- Carries the level sensor in the side wall of a coolant tank.
- Datum: the tank's outer wall face, 90 mm above the underside of the floor.
- Wall: flat stainless sheet, 2 mm thick, pierced to suit the socket.
- Sensor: a G1/2 stud 13 mm long, under a 27 mm hexagon that seals on the socket's outer face. That face lies 3 mm outside the wall.
- Load: about 165 mm of coolant above it, and the torque of fitting the sensor.
- Water with additive, 20 to 24 °C; the joint to the wall must stay tight for the life of the tank.
- One in each saw, 40 a year.

A 2 mm wall holds barely one turn of a G1/2 thread, so the sensor needs a thicker ring. The socket is a plain ring of 304, which welds to the stainless wall and resists the coolant.

It is 16 mm long and threaded right through. The 13 mm stud enters fully with 3 mm to spare, so the hexagon seats before the stud runs out of thread.

The outside is 30 mm. That leaves 4.5 mm of wall round the thread, enough for welding and for the fitting torque, and a flat face for the sensor's seal. All edges have a 0.5 mm chamfer. The ring is turned and threaded from tube, which leaves little to bore out.

CAD program (build123d, mm):

```python
"""Sensor socket. z points out of the tank; z = 0 is the socket's outer face, and the tank's outer wall face lies at z = -3."""

from functools import cache
from build123d import *

SHOULDER_R = 1
G12 = (20.96, 1.814)


def corners(xs, ys):
    """A rectangle whose edges are 0 bottom, 1 right, 2 top, 3 left."""
    return [(xs[0], ys[0]), (xs[1], ys[0]), (xs[1], ys[1]), (xs[0], ys[1])]


def broken(profile, edge):
    """The outline of (diameter, z) with its square outer corners chamfered."""
    points, out = [Vector(d / 2, z) for d, z in profile], []
    ring = list(zip(points[-1:] + points, points, points[1:] + points))
    sense = sum(at.cross(after).Z for _, at, after in ring)
    for before, at, after in ring:
        a, b = at - before, after - at
        square = at.X > 0 and a.cross(b).Z * sense > 0 and abs(a.dot(b)) < 1e-9 and min(a.length, b.length) > 3 * edge
        out += [at - a.normalized() * edge, at + b.normalized() * edge] if square else [at]
    return [(2 * v.X, v.Y) for v in out]


def turned(*profile, mode=Mode.ADD, edge=0, shoulders=()):
    """Revolves a closed outline of (diameter, z) about z; the inside corners named as shoulders get a radius."""
    with BuildSketch(Plane.XZ) as section:
        Polygon(*[(d / 2, z) for d, z in (broken(profile, edge) if edge else profile)], align=None)
        for d, z in shoulders:
            fillet(section.vertices().sort_by_distance((d / 2, z))[0], SHOULDER_R)
    revolve(section.sketch, Axis.Z, mode=mode)


def weld_socket(tap, outside, long):
    with BuildPart() as p:
        turned(*corners((tap[0], outside), (-long, 0)), edge=0.5)
    return p.part


@cache
def make_sensor_socket():
    return weld_socket(G12, 30, 16)


result = make_sensor_socket()
```
